A gas line is built from eight steel blocks in a row. This part carries them and fixes the line to a gas box; 1,000 are needed a year.

- Datum: middle of the first block, x along the line, y across it.
- Blocks 28.6 wide stand at x = 0, 30, 60, 90, 120, 213, 319 and 351. They are 20 long, those at 213 and 319 are 24.
- Each block is held by two M4 screws at y = ±6.8, which reach 7.5 below its underside.
- Each is located by two 3 mm dowels, 8 long, at (−6, 5) and (6, −5) from its middle. They stand 3 proud and must stay put when a block is lifted.
- M4 screws come up from the box at x = 15, 165 and 336, y = ±10.
- The whole line may weigh 4 kg, of which about 3.2 kg stands on this part.
- Room: 34 wide, 420 long.
- Dry, clean air; no process gas.

No gas touches this part and the line's mass is limited, so it is aluminium 6061-T6, milled from flat bar and anodised. It measures 381 x 30 x 10: 0.7 mm wider than the blocks on each side, and 5 mm past the end blocks.

The dowels decide where the gas ports lie, so their holes are reamed in one set-up with the block threads. At 2.97 they grip a 3 mm pin. They go right through, which lets the reamer run out.

The sixteen M4 threads for the blocks also go through, and the screws use 7.5 mm of them, nearly twice their diameter. The six threads from below are 6.5 deep. Their drill points end about 1.5 mm under the top face, so that face stays closed there.

The model, in build123d:

```python
"""Base plate. Here x = 0 lies 15 mm along the line from the middle of the first block, and z = 0 is the underside."""

from collections import namedtuple
from math import radians, tan
from build123d import *

UP = (0, 0, 1)
DOWN = (0, 0, -1)
ON_BASE = (Align.CENTER, Align.CENTER, Align.MIN)
PITCHES = {3: 0.5, 4: 0.7, 5: 0.8, 12: 1.75, 26: 0.75}  # every other thread has the fine pitch
FINE = 1
DRILL_ANGLE = 140
STATION = 30
PORT_X = 10
BOLT_Y = 10.9
BOLT = 4
BEAD_D, BEAD_W, BEAD_H, BEAD_FLANK = 5.8, 0.2, 0.2, 0.6  # for gas ports, which this plate doesn't have
PLATE_W, PLATE_T, PLATE_END = 30, 10, 10
BLOCK_SPAN = 10
LONG_SPAN = 14
FIXING_Y = 6.8
MOUNT = 4
MOUNT_Y = 10
MOUNT_DEPTH = 6.5
PIN_D = 3
PIN_FIT = 0.03
DOWELS = ((-6, 5), (6, -5))
TWIN_SPAN, MFC_SPAN = 81, 92
MANUAL_X, REGULATOR_X, FILTER_X, GAUGE_X, TWIN_X = (i * STATION for i in range(5))
TWIN_OUT = TWIN_SPAN - PORT_X
MFC_X = TWIN_X + TWIN_OUT + LONG_SPAN + MFC_SPAN / 2
OUTLET_X = MFC_X + MFC_SPAN / 2 + LONG_SPAN + PORT_X
INLET_X, JOINT_X = MANUAL_X - PORT_X - BLOCK_SPAN, OUTLET_X + PORT_X + BLOCK_SPAN
PLATE_FROM, PLATE_TO = INLET_X - PLATE_END, JOINT_X + PLATE_END
BLOCKS_X = [x - STATION / 2 for x in (MANUAL_X, REGULATOR_X, FILTER_X, GAUGE_X, TWIN_X, OUTLET_X + STATION)]
LONG_BLOCKS_X = [MFC_X + s * (MFC_SPAN + LONG_SPAN) / 2 for s in (-1, 1)]
Bore = namedtuple("Bore", "at way d depth kind lead", defaults=["drill", None])


def pitch(d):
    return PITCHES.get(d, FINE)


def point(d):
    """Height of a drill's point."""
    return d / 2 / tan(radians(DRILL_ANGLE / 2))


def pair(x, z, way, d, depth, kind="drill", y=BOLT_Y):
    return [Bore((x, s * y, z), way, d, depth, kind) for s in (-1, 1)]


PLATE_HOLES = [h for x in BLOCKS_X + LONG_BLOCKS_X for h in pair(x, PLATE_T, DOWN, BOLT, PLATE_T + 2, "tap", FIXING_Y)]
PLATE_HOLES += [h for x in (MANUAL_X, TWIN_X + STATION, OUTLET_X) for h in pair(x, 0, UP, MOUNT, MOUNT_DEPTH, "tap", MOUNT_Y)]  # to the gas box
PLATE_DOWELS = [(x + dx, y) for x in BLOCKS_X + LONG_BLOCKS_X for dx, y in DOWELS]
PLATE_HOLES += [Bore((x, y, PLATE_T), DOWN, PIN_D - PIN_FIT, PLATE_T + 1, "ream") for x, y in PLATE_DOWELS]


def bead(top):
    """The section of a port's bead, from its outer edge down its flank into the bore."""
    r = BEAD_D / 2
    return [(r, top), (r - BEAD_W, top), (r - BEAD_W - BEAD_FLANK, top + BEAD_FLANK)]


def holes(bores):
    """Cuts holes into the part that is being built."""
    for at, way, d, depth, kind, lead in bores:
        floors = [[(d / 2, depth), (0, depth + (kind == "drill") * point(d))]]
        if kind == "tap":
            small, deep = d - (lead or pitch(d)), depth + 2 * (lead or pitch(d))
            floors.append([(small / 2, deep), (0, deep + point(small))])
        if kind == "seal":
            floors = [[(d / 2, depth), (BEAD_D / 2, depth), *bead(depth - BEAD_H), (0, depth - BEAD_H + BEAD_FLANK)]]
        back = 0 if max(map(abs, way)) == 1 else d / 2  # only slanted holes start further back; this plate has none
        for floor in floors:
            with BuildSketch(Plane.XZ) as tool:
                Polygon((0, -back), (floor[0][0], -back), *floor, align=None)
            add(Plane(at, z_dir=way) * Rot(0, 0, 50) * Solid.revolve(tool.sketch.face(), 360, Axis.Z), mode=Mode.SUBTRACT)


with BuildPart() as p:
    with Locations(((PLATE_FROM + PLATE_TO) / 2, 0)):
        Box(PLATE_TO - PLATE_FROM, PLATE_W, PLATE_T, align=ON_BASE)
    holes(PLATE_HOLES)

result = p.part
```
